Eight magnets have to sit on a motor's shaft, and this piece goes between them. It also closes the magnetic path from each magnet to its neighbours.

Lengths count from the magnets' front end. The magnets are flat underneath, 12 mm wide, 36 mm long and 4 mm thick in the middle; their curved tops lie on a 22 mm radius, 45 degrees apart. A thin sleeve with a 44.2 mm bore goes over them. The shaft's seat measures 20.04 mm, from 0 to 36 mm, with a 24 mm collar behind it. A key 6 mm wide and 6 mm high, sunk 3.5 mm into the shaft, runs from 5.5 to 30.5 mm. It must line up with the middle of a magnet, because the angle sensor is set by it.

Peak torque is 2.2 Nm at up to 3,000 rpm. We build 3,000 motors a year.

Flat-backed magnets want flat seats, and 22 - 4 puts these 18 mm from the axis. The core is therefore an octagon, 36 mm across its flats and as long as the magnets.

Because the magnets turn with it, the field in the core hardly changes. Solid steel will do, and no stack of sheets is needed. I choose 11SMnPb30 because it cuts quickly: the blank is turned to 38.6 mm, then the eight flats are milled in soft jaws.

Each flat is about 13.9 mm wide and leaves nearly 1 mm on both sides of its magnet, so the magnets need a comb to centre them while the glue sets. The bond has an easy job: 2.2 Nm at 18 mm is 122 N over eight magnets.

The 20 mm bore is pressed on the shaft with 0.04 mm of interference. The broached keyway lies under the middle of one flat, where 5.2 mm of steel remains above it.

The model, in build123d:

```python
"""Rotor core."""

from build123d import *

LEAD = 0.5
KEY_ROOM = 0.3
LAMINATION_T = 0.5
LAMINATIONS = 72
STACK_L = LAMINATIONS * LAMINATION_T
CORE_BORE_D = 20
CORE_AF = 36
CORE_D = 38.6
POLES = 8
ROTOR_KEY = (6, 6, 25)
ROTOR_KEY_SUNK = 3.5


def tube(bore, outside, length, chamfer=LEAD):
    return [(outside, 0, chamfer), (outside, length, chamfer), (bore, length, chamfer), (bore, 0, chamfer)]


CORE_SECTION = tube(CORE_BORE_D, CORE_D, STACK_L)


def section_points(corners):
    """The section as (radius, z) points, with its chamfers cut."""
    plain, points = [Vector(c[0] / 2, c[1]) for c in corners], []
    for k, (corner, p) in enumerate(zip(corners, plain)):
        neighbours = (plain[k - 1], plain[(k + 1) % len(plain)])
        points += [p + (q - p).normalized() * corner[2] for q in neighbours] if len(corner) > 2 and corner[2] else [p]
    return [(p.X, p.Y) for p in points]


def section(corners):
    with BuildSketch(Plane.XZ) as sketch:
        with BuildLine():
            Polyline(*section_points(corners), close=True)
        make_face()
    return sketch.sketch


def keyway_top(bore, key, sunk):
    return bore / 2 + key[1] - sunk + KEY_ROOM


def core_outline():
    with BuildSketch() as octagon:
        RegularPolygon(CORE_AF / 2, POLES, major_radius=False, rotation=180 / POLES)
    return octagon.sketch


with BuildPart() as core:
    revolve(section(CORE_SECTION))
    extrude(core_outline(), amount=STACK_L, mode=Mode.INTERSECT)
    Box(keyway_top(CORE_BORE_D, ROTOR_KEY, ROTOR_KEY_SUNK), ROTOR_KEY[0], STACK_L, align=(Align.MIN, Align.CENTER, Align.MIN), mode=Mode.SUBTRACT)

result = core.part
```
